- Lower-leg structure of an above-knee prosthesis for a 125 kg wearer; 1,000 a year. Datum: knee axis, x forward, z up.
- Knee head, 33.9 mm wide plus a 1 mm washer each side, on a 12 mm axle. Each side: bearing 16 × 10 mm and seal 16 × 3 mm.
- Head's crown, 43 mm wide, stops against x 22 through a pad 33 mm wide, z 13.5 to 27.5 (4.5 kN). Bent 125°, a 33 × 12 mm pad stops upward against z 8, x 14.5 to 26.5.
- Damper: 24 mm eye on a 10 mm pin at x −4, z −181, pushing 6.4 kN; it swings about 8° and goes in from above.
- Tube clamp: 40 mm flange seated at z −202, four M6 on a 15.6 mm circle, two 3 mm dowels on a 32 mm one, 154 N m. The leads of its strain gauges come up through a 4.4 mm grommet hole at x 10.5.
- Electronics box 148 × 39 × 17 mm behind the front wall; encoder board 19 × 32 mm on the left cheek, at y 33, with an 11 mm rubber boot over its plug; charging panel 22 × 42 mm in the calf.
- Plastic cover inserts, 1.7 mm thick, bonded into each flank: 33 × 44 mm over the axle, 36 × 106 mm below it.
- Within 90 mm wide, 110 mm deep. Rain.

The frame has to enclose the damper and box, yet carry 6.4 kN between two pins. I cast it in A356 in a gravity die with a sand core, since bosses inside a closed shell can't be drawn by steel. Walls are 3 mm, with 1.5° of draft to each side. A flat underside and straight rims round the four insert recesses would lie along the draw with no draft, and drag in the die. So the underside rises by 1.5° too, 0.6 mm over its 23 mm to each side, and the 1.8 mm deep rims open by 3°, which takes 0.1 mm of the 0.5 mm gap round each insert at the recess's floor. The 2 mm gap between underside and tube clamp thereby opens to 2.6 mm at the sides, where a 3 mm sponge seal would be squeezed by only 0.4 mm; I ask the clamp's designer for one of 4 mm. Windows in both flanks let the core rest in the die and later serve as access.

The back is open 46 mm wide, which clears the crown by 1.5 mm a side. A 6 mm cross wall takes the extension stop and its underside the flexion stop; a web runs from it to each bearing boss, so stop loads go straight to the axle.

The lower pin bears on 11.5 mm each side: 6,400 / (2 × 11.5 × 10) = 28 MPa. The floor is 10 mm thick to give the M6 screws full thread. Bearing seats are bored to 15.975 mm, and a 3 mm hole drains the calf.

CAD program (FreeCAD, mm):

```python
"""Shin frame."""

import math
import FreeCAD as App
import Part
from FreeCAD import Vector

LOW_PIN = (-4, -181)  # x, z of the damper's lower pin in the frame
LEAD_IN = 0.5
FRAME_BOTTOM = -214
FRAME = [(FRAME_BOTTOM, -30, 23, 23, -2, 2.3, 2.2), (-212, -35, 25, 25, -2, 2.5, 2.3), (-207, -40, 27, 27, -3, 2.7, 2.5), (-198, -45, 29, 28.5, -3, 2.9, 2.7),
         (-176, -50, 32.5, 30.5, -3, 3.1, 2.9), (-155, -53.5, 35, 32, -3, 3.2, 3), (-134, -56, 37.5, 33, -2, 3.2, 3), (-116, -57.5, 39.5, 34, -2, 3.4, 3),
         (-100, -56, 41, 35, -1, 3.5, 3), (-88, -48, 42, 35.5, -1, 3.1, 3), (-75, -41, 43.5, 36, 0, 2.9, 3), (-60, -36, 45, 36.5, 1, 2.8, 3),
         (-40, -34.5, 47, 37, 2, 2.8, 2.9), (-10, -33.5, 50, 38, 2, 2.8, 2.8), (3, -33, 50, 38, 2, 2.8, 2.7), (13, -30, 48, 37, 3, 2.8, 2.6),
         (20, -24, 44.5, 34.5, 5, 2.8, 2.6), (25, -15, 40, 30.5, 8, 2.7, 2.6), (28, -5, 35, 26, 10, 2.6, 2.6), (30, 2, 29, 19, 12, 2.5, 2.5), (31, 7, 19, 9, 13, 2.4, 2.4)]
WALL = 3
FLOOR_Z = -192
ROOM = [(-209, -33, 22, 22, -3, 2.6, 2.4), (-203, -39.5, 24.5, 24.5, -3, 2.8, 2.6), (FLOOR_Z, -43.5, 27, 26, -3, 3, 2.8),
        *((z, back + WALL + (-88 <= z <= -75), front - WALL, half - WALL, *rest) for z, back, front, half, *rest in FRAME if FLOOR_Z < z <= 13),
        (19, -20, 41, 31, 5, 2.8, 2.6), (23, -12, 36, 27, 8, 2.7, 2.6), (26, 0, 28, 18, 11, 2.6, 2.6), (27, 7, 19, 9, 13, 2.4, 2.4)]
FRAME_DRAFT = 1.5
OPEN_W, OPEN_FRONT, OPEN_R = 46, 22, 13  # the opening for the head, seen from above
OPEN_BOTTOM, OPEN_CORNER = -99, 9  # and from behind
BULKHEAD_T, BULKHEAD_Z = 6, 8  # the cross wall under the kneecap that both pads meet
LEDGE_X, LEDGE_TOP = 15, 12.5  # its ledge backs all but the rear 0.5 mm of the flexion pad, and is the head's metal backstop in extension
CHEEK_Y, CHEEK_BOSS_D = 18, 26  # bearing bosses
WEB_Y, WEB_FOOT = 20, (7, -10)  # a web ties each boss to the cross wall, and so carries both pads' load straight to the bearings
LOW_BOSS_Y, LOW_BOSS_D = 12.5, 19
CAST_STOCK = 1
INSERT_T = 1.8
INSERT_GAP = 0.5  # where the recess meets the skin
RIM_DRAFT = 3  # of the recesses' rims; it leaves 0.4 of the gap at their floor
PANEL_GAP = 0.2
DRAIN_X, DRAIN_D = -30.5, 3  # lets rain out of the calf
UPPER_INSERT = dict(at=(0, -5), w=33, h=44, n=2.6, lean=0)
LONG_INSERT = dict(at=(-4, -142), w=36, h=106, n=3.2, lean=1.5)
WINDOW_AT, WINDOW_W, WINDOW_H = (-3, -132), 22, 66  # service window behind each long insert
ENCODER_Y = 33
ENCODER_W = 19
ENCODER_R = 6
ENCODER_TOP = 9
ENCODER_END = -23
ENCODER_SCREWS, ENCODER_PLUG = [(-6.5, -9.5), (6.5, -9.5)], -18
BOOT_D = 11
ENCODER_PLUG_D = BOOT_D - 0.4  # the boot is tight in its bore, and keeps water from the encoder and the bearing behind it
PANEL_AT = (-52, -148)
PANEL_LEAN = 7
PANEL_W = 22
PANEL_H = 42
PANEL_LEDGE = 3
NEEDLE_OD = 16
NEEDLE_SEAT = NEEDLE_OD - 0.025  # R6, as a drawn cup needs in light metal
PIN_D = 10
LOW_PIN_L = 48
PIN_CAP_D = 14
DOWEL_L = 8
DOWEL_HOLE = 3.1
BOX_AT, BOX_LEAN = (17.5, -155), 5
BOX_L = 148
BOX_EARS = [(-5, 0), (BOX_L + 5, 0)]
EAR_T = 2
GROMMET_D = 4.4
CELL_SEAT_Z = -202
FLANGE_D = 40
FLANGE_PCD = 15.6
DOWEL_PCD = 32
FLANGE_DOWEL = 3.5
GAUGE_LEAD_X = 10.5
PITCHES = {1.6: 0.35, 2: 0.4, 2.5: 0.45, 3: 0.5, 4: 0.7, 5: 0.8, 6: 1, 8: 1.25, 10: 1.5}
PANEL_COS, PANEL_SIN = math.cos(math.radians(PANEL_LEAN)), math.sin(math.radians(PANEL_LEAN))
PANEL_PLANE = App.Placement(Vector(PANEL_AT[0], 0, PANEL_AT[1]),
                            App.Rotation(Vector(0, -1, 0), Vector(-PANEL_SIN, 0, PANEL_COS), Vector(-PANEL_COS, 0, -PANEL_SIN), "ZXY"))
BOX_PLANE = App.Placement(Vector(BOX_AT[0], 0, BOX_AT[1]), App.Rotation(Vector(0, 1, 0), BOX_LEAN - 90))


def clamped_spline(points, start, end):
    """A cubic spline through the points at parameters 0, 1, 2..., with the given derivatives at its ends."""
    last = len(points) - 1
    factors, rests = [0.0], [start]
    for i in range(1, last):
        factor = 1 / (4 - factors[-1])
        rests.append(((points[i + 1] - points[i - 1]) * 3 - rests[-1]) * factor)
        factors.append(factor)
    slopes = [end]
    for factor, rest in zip(reversed(factors), reversed(rests)):
        slopes.append(rest - slopes[-1] * factor)
    slopes.reverse()
    poles = [points[0], points[0] + slopes[0] * (1 / 3)]
    for i in range(1, last):
        poles.append(points[i] * 2 - points[i + 1] + (slopes[i] * 2 + slopes[i + 1]) * (1 / 3))
    poles += [points[-1] - slopes[-1] * (1 / 3), points[-1]]
    curve = Part.BSplineCurve()
    curve.buildFromPolesMultsKnots(poles, [4] + [1] * (last - 1) + [4], [float(k) for k in range(last + 1)], False, 3)
    return curve.toShape()


def closed_spline(points):
    curve = Part.BSplineCurve()
    curve.interpolate(points, PeriodicFlag=True)
    return Part.Wire([curve.toShape()])


def section(z, back, front, half, mid, n_back, n_front, slope):
    """The outline at height z. n: 2 an ellipse, 3 full, 6 nearly square. Both sides lean in from y = 0 by slope, the draft."""
    fine = []
    for k in range(401):
        c, s = math.cos(k * math.pi / 400), math.sin(k * math.pi / 400) * (0 < k < 400)
        n, reach = (n_front, front - mid) if c > 0 else (n_back, mid - back)
        y = half * s ** (2 / n)
        x = math.copysign((reach - slope * y) * abs(c) ** (2 / n), c)
        fine.append(Vector(mid + x, y, z))
    run = [0.0]
    for a, b in zip(fine, fine[1:]):
        run.append(run[-1] + (b - a).Length)
    points = [fine[0]]
    for k in range(1, 14):
        s = run[-1] * k / 14
        i = max(j for j, r in enumerate(run) if r <= s)
        points.append(fine[i] + (fine[i + 1] - fine[i]) * ((s - run[i]) / (run[i + 1] - run[i])))
    points.append(fine[-1])
    edges = []
    for side in (1, -1):
        start, end = [Vector(-slope, side * way, 0).normalize() * (run[-1] / 14) for way in (1, -1)]
        edges.append(clamped_spline([Vector(p.x, side * p.y, z) for p in points], start, end))
    return Part.Wire(edges)


def even(rows, count):
    """Rows at even steps, on curves that pass through the given ones and never overshoot them."""
    steps = [math.hypot(b[0] - a[0], max(abs(v - u) for u, v in zip(a[1:4], b[1:4]))) for a, b in zip(rows, rows[1:])]
    rates = [[(v - u) / h for u, v in zip(a, b)] for a, b, h in zip(rows, rows[1:], steps)]
    slopes = [rates[0], *([2 * p * q / (p + q) if p * q > 0 else 0 for p, q in zip(a, b)] for a, b in zip(rates, rates[1:])), rates[-1]]
    out = []
    for i in range(count):
        s, k = i * sum(steps) / (count - 1), 0
        while k < len(steps) - 1 and s > steps[k]:
            s, k = s - steps[k], k + 1
        t, h = s / steps[k], steps[k]
        out.append([(1 + 2 * t) * (1 - t) ** 2 * a + t * (1 - t) ** 2 * h * p + t * t * (3 - 2 * t) * b + t * t * (t - 1) * h * q for a, b, p, q in zip(rows[k], rows[k + 1], slopes[k], slopes[k + 1])])
    return out


def body(rows, narrower=0.0, draft=0.0, count=16):
    """A smooth solid along z through the rows, smaller by narrower on each side."""
    slope = math.tan(math.radians(draft))
    wires = [section(z, back, front, half - narrower, *rest, slope) for z, back, front, half, *rest in even(rows, count)]
    return Part.makeLoft(wires, True, False, False, 8)


def turned(*points):
    """The outline (r, z) revolved about z."""
    outline = [Vector(r, 0, z) for r, z in points]
    return Part.Face(Part.makePolygon(outline + outline[:1])).revolve(Vector(0, 0, 0), Vector(0, 0, 1), 360)


def point_length(d):
    return d / 2 / math.tan(math.radians(59))


def aimed(shape, at, along):
    """The shape with its origin at the point and its z axis along the direction."""
    return shape.transformed(App.Placement(at, App.Rotation(Vector(0, 0, 1), along)).toMatrix())


def drilled(at, along, d, depth):
    """A hole from at, with the drill's point beyond its depth."""
    return aimed(turned((0, 0), (d / 2, 0), (d / 2, depth), (0, depth + point_length(d))), at, along)


def tap_drill(d, depth):
    """Diameter and depth of the hole for a coarse thread that deep."""
    return d - PITCHES[d], depth + 2 * PITCHES[d]


def tapped(at, along, d, depth):
    core, deep = tap_drill(d, depth)
    return aimed(turned((0, 0), (d / 2, 0), (d / 2, depth), (core / 2, depth), (core / 2, deep), (0, deep + point_length(core))), at, along)


def bored(at, along, d, depth):
    return Part.makeCylinder(d / 2, depth, at, along)


def slot(length, width, depth):
    """A slot along y, centred on the origin and drawn out along z."""
    r, c = width / 2, (length - width) / 2
    edges = [Part.Arc(Vector(r, c, 0), Vector(0, c + r, 0), Vector(-r, c, 0)).toShape(),
             Part.LineSegment(Vector(-r, c, 0), Vector(-r, -c, 0)).toShape(),
             Part.Arc(Vector(-r, -c, 0), Vector(0, -c - r, 0), Vector(r, -c, 0)).toShape(),
             Part.LineSegment(Vector(r, -c, 0), Vector(r, c, 0)).toShape()]
    return Part.Face(Part.Wire(edges)).extrude(Vector(0, 0, depth))


def circle_of(d, count, start=0):
    return [(d / 2 * math.cos(a := math.radians(start + 360 * k / count)), d / 2 * math.sin(a)) for k in range(count)]


def frame_skin(narrower=0.0):
    return body(FRAME, narrower=narrower, draft=FRAME_DRAFT, count=36)


def insert_oval(at, w, h, n, lean, grow=0.0):
    """Points (x, z) round an insert."""
    turns = [math.radians(15 * k) for k in range(24)]
    radii = [(abs(math.cos(t)) ** n + abs(math.sin(t)) ** n) ** (-1 / n) for t in turns]
    tilt = App.Rotation(Vector(0, 0, 1), -lean)
    return [tilt.multVec(Vector((w / 2 + grow) * r * math.cos(t), (h / 2 + grow) * r * math.sin(t), 0)) + Vector(at[0], at[1], 0) for t, r in zip(turns, radii)]


def insert_prism(at, w, h, n, lean, grow=0.0, side=1):
    """An insert's oval, drawn out through one side of the frame."""
    rim = closed_spline([Vector(p.x, 20 * side, p.y) for p in insert_oval(at, w, h, n, lean, grow)])
    return Part.Face(rim).extrude(Vector(0, 25 * side, 0))


def flank_y(x, z):
    """How far the skin stands out to each side at x, z."""
    _, back, front, half, mid, n_back, n_front = min(even(FRAME, 400), key=lambda row: abs(row[0] - z))
    n, reach = (n_front, front - mid) if x > mid else (n_back, mid - back)
    return half * (1 - (abs(x - mid) / reach) ** n) ** (1 / n)


def recess_prism(oval, side):
    """An insert's recess, drawn out likewise. Its rim opens outward by its draft, and has the full gap where it meets the skin."""
    rim = insert_oval(**oval)
    outward = [b - a for a, b in zip(rim, insert_oval(**oval, grow=1))]
    wires = []
    for y in (20, 45):
        points = [p + out * (INSERT_GAP + (y - flank_y(p.x, p.y)) * math.tan(math.radians(RIM_DRAFT))) for p, out in zip(rim, outward)]
        wires.append(closed_spline([Vector(p.x, side * y, p.y) for p in points]))
    return Part.makeLoft(wires, True, True)


def frame_outside():
    """The frame as the die forms it: the skin with its four recesses and a drafted underside."""
    recess_floor = frame_skin(INSERT_T)
    low, wide = FRAME_BOTTOM + 0.05, 40  # just inside the skin's flat end, so that none of it is left
    high = low + wide * math.tan(math.radians(FRAME_DRAFT))
    outside = frame_skin()
    for oval in (UPPER_INSERT, LONG_INSERT):
        for side in (1, -1):
            outside = outside.cut(recess_prism(oval, side).cut(recess_floor))
    # the underside rises from the middle to each side
    underside = [Vector(-70, y, z) for y, z in [(0, low), (wide, high), (wide, low - 5), (-wide, low - 5), (-wide, high), (0, low)]]
    return outside.cut(Part.Face(Part.makePolygon(underside)).extrude(Vector(140, 0, 0)))


def encoder_pocket(y, grow=0.0):
    """The encoder's pocket, drawn out from y."""
    margin = 1 + grow
    w, h = ENCODER_W + 2 * margin, ENCODER_TOP - ENCODER_END + 2 * margin
    pocket = Part.makeBox(w, 10, h, Vector(-w / 2, y, ENCODER_END - margin))
    return pocket.makeFillet(ENCODER_R + margin, [e for e in pocket.Edges if e.BoundBox.YLength > 5])


def frame_core():
    """The room in the frame with its opening at the top and back, as the sand core forms it."""
    narrow = body(ROOM, narrower=INSERT_T, draft=FRAME_DRAFT, count=30)
    core = body(ROOM, draft=FRAME_DRAFT, count=30)
    for oval in (UPPER_INSERT, LONG_INSERT):
        for side in (1, -1):
            core = core.cut(insert_prism(**oval, grow=WALL, side=side).cut(narrow))  # the wall steps in behind each recess

    # the floor, cored out behind the tube clamp's seat
    core = core.cut(Part.makeCylinder(FLANGE_D / 2 + WALL + 1, 20, Vector(0, 0, FLOOR_Z - 20)))
    core = core.cut(Part.makeBox(60, 70, 20, Vector(12 - 30, -35, FLOOR_Z - 20)))
    core = core.cut(Part.makeBox(BULKHEAD_T + CAST_STOCK, 90, 30, Vector(OPEN_FRONT - CAST_STOCK, -45, BULKHEAD_Z)))

    top = Part.makeBox(70, OPEN_W, 46, Vector(OPEN_FRONT - 70, -OPEN_W / 2, BULKHEAD_Z - 4))
    top = top.makeFillet(OPEN_R, [e for e in top.Edges if e.BoundBox.ZLength > 40])
    core = core.fuse(top).removeSplitter()
    back = Part.makeBox(60, OPEN_W, BULKHEAD_Z + 42 - OPEN_BOTTOM, Vector(-15 - 60, -OPEN_W / 2, OPEN_BOTTOM))
    back = back.makeFillet(OPEN_CORNER, [e for e in back.Edges if e.BoundBox.XLength > 50 and e.CenterOfMass.z < OPEN_BOTTOM + 1])
    core = core.fuse(back).removeSplitter()

    core = core.cut(Part.makeBox(OPEN_FRONT - LEDGE_X, 90, LEDGE_TOP - BULKHEAD_Z, Vector(LEDGE_X, -45, BULKHEAD_Z)))
    for side in (1, -1):
        out = Vector(0, side, 0)
        core = core.cut(Part.makeCone(CHEEK_BOSS_D / 2, CHEEK_BOSS_D / 2 + 5, 20, Vector(0, side * CHEEK_Y, 0), out))
        web = [(0, LEDGE_TOP), WEB_FOOT, (OPEN_FRONT + BULKHEAD_T, BULKHEAD_Z), (OPEN_FRONT + BULKHEAD_T, LEDGE_TOP), (0, LEDGE_TOP)]
        core = core.cut(Part.Face(Part.makePolygon([Vector(x, side * WEB_Y, z) for x, z in web])).extrude(out * 20))
        core = core.cut(Part.makeCylinder(LOW_BOSS_D / 2, 20, Vector(LOW_PIN[0], side * LOW_BOSS_Y, LOW_PIN[1]), out))
        core = core.cut(Part.makeBox(LOW_BOSS_D - 3, 20, 15, Vector(LOW_PIN[0] - (LOW_BOSS_D - 3) / 2, side * (LOW_BOSS_Y + 10) - 10, LOW_PIN[1] - 15)))  # ties the boss to the floor
    core = core.cut(encoder_pocket(ENCODER_Y - WALL, WALL))  # land behind the encoder's pocket
    for x, y in BOX_EARS:
        core = core.cut(Part.makeCone(5, 3.6, 20, Vector(x, y, -EAR_T - 20)).transformed(BOX_PLANE.toMatrix()))  # posts for the electronics housing
    land = Part.makeBox(PANEL_W + 6, PANEL_H + 6, 8, Vector(-(PANEL_W + 6) / 2, -(PANEL_H + 6) / 2, -2.5))
    core = core.cut(land.transformed(PANEL_PLANE.toMatrix()))  # land behind the calf panel

    # service windows, through which the core rests in the die
    window_place = App.Placement(Vector(WINDOW_AT[0], 45, WINDOW_AT[1]), App.Rotation(Vector(1, 0, 0), 90))
    return core.fuse(slot(WINDOW_H, WINDOW_W, 90).transformed(window_place.toMatrix())).removeSplitter()


def flange_holes(screw):
    """x, y and diameter: the clamp's four screws, and the way of the gauges' leads."""
    return [*((x, y, screw) for x, y in circle_of(FLANGE_PCD, 4, 45)), (GAUGE_LEAD_X, 0, GROMMET_D)]


UP, DOWN, INWARD = Vector(0, 0, 1), Vector(0, 0, -1), Vector(0, -1, 0)

frame = frame_outside().cut(frame_core())

# bearing seats and lower pin
frame = frame.cut(bored(Vector(0, 45, 0), INWARD, NEEDLE_SEAT, 90))
frame = frame.cut(bored(Vector(LOW_PIN[0], 45, LOW_PIN[1]), INWARD, PIN_D, 90))
for side in (1, -1):
    frame = frame.cut(bored(Vector(LOW_PIN[0], side * LOW_PIN_L / 2, LOW_PIN[1]), Vector(0, side, 0), PIN_CAP_D + 1, 10))

frame = frame.cut(encoder_pocket(ENCODER_Y))
plug_at = Vector(0, ENCODER_Y, ENCODER_PLUG)
frame = frame.cut(bored(plug_at, INWARD, ENCODER_PLUG_D, ENCODER_Y - CHEEK_Y + 2))
# leads the boot in, and leaves room for its bead of glue
frame = frame.cut(Part.makeCone(ENCODER_PLUG_D / 2 + LEAD_IN, ENCODER_PLUG_D / 2, LEAD_IN, plug_at, INWARD))
for x, z in ENCODER_SCREWS:
    frame = frame.cut(tapped(Vector(x, ENCODER_Y, z), INWARD, 2, 4))

frame = frame.cut(bored(Vector(0, 0, CELL_SEAT_Z), DOWN, FLANGE_D, 20))  # seat of the clamp's flange
for x, y, d in flange_holes(6):
    frame = frame.cut(bored(Vector(x, y, CELL_SEAT_Z), UP, d, FLOOR_Z - CELL_SEAT_Z + 1))
for x, y in circle_of(DOWEL_PCD, 2, 90):
    frame = frame.cut(drilled(Vector(x, y, CELL_SEAT_Z), UP, DOWEL_HOLE, DOWEL_L - FLANGE_DOWEL + 1))
frame = frame.cut(bored(Vector(DRAIN_X, 0, FRAME_BOTTOM), UP, DRAIN_D, 2 * WALL))

frame = frame.cut(slot(PANEL_H + 2 * PANEL_GAP, PANEL_W + 2 * PANEL_GAP, 8).transformed(PANEL_PLANE.toMatrix()))
frame = frame.cut(slot(PANEL_H - 2 * PANEL_LEDGE, PANEL_W - 2 * PANEL_LEDGE, -4).transformed(PANEL_PLANE.toMatrix()))
for x, y in BOX_EARS:
    frame = frame.cut(tapped(BOX_PLANE.multVec(Vector(x, y, -EAR_T)), BOX_PLANE.Rotation.multVec(DOWN), 3, 7))

result = frame.removeSplitter()
Part.show(result)
```
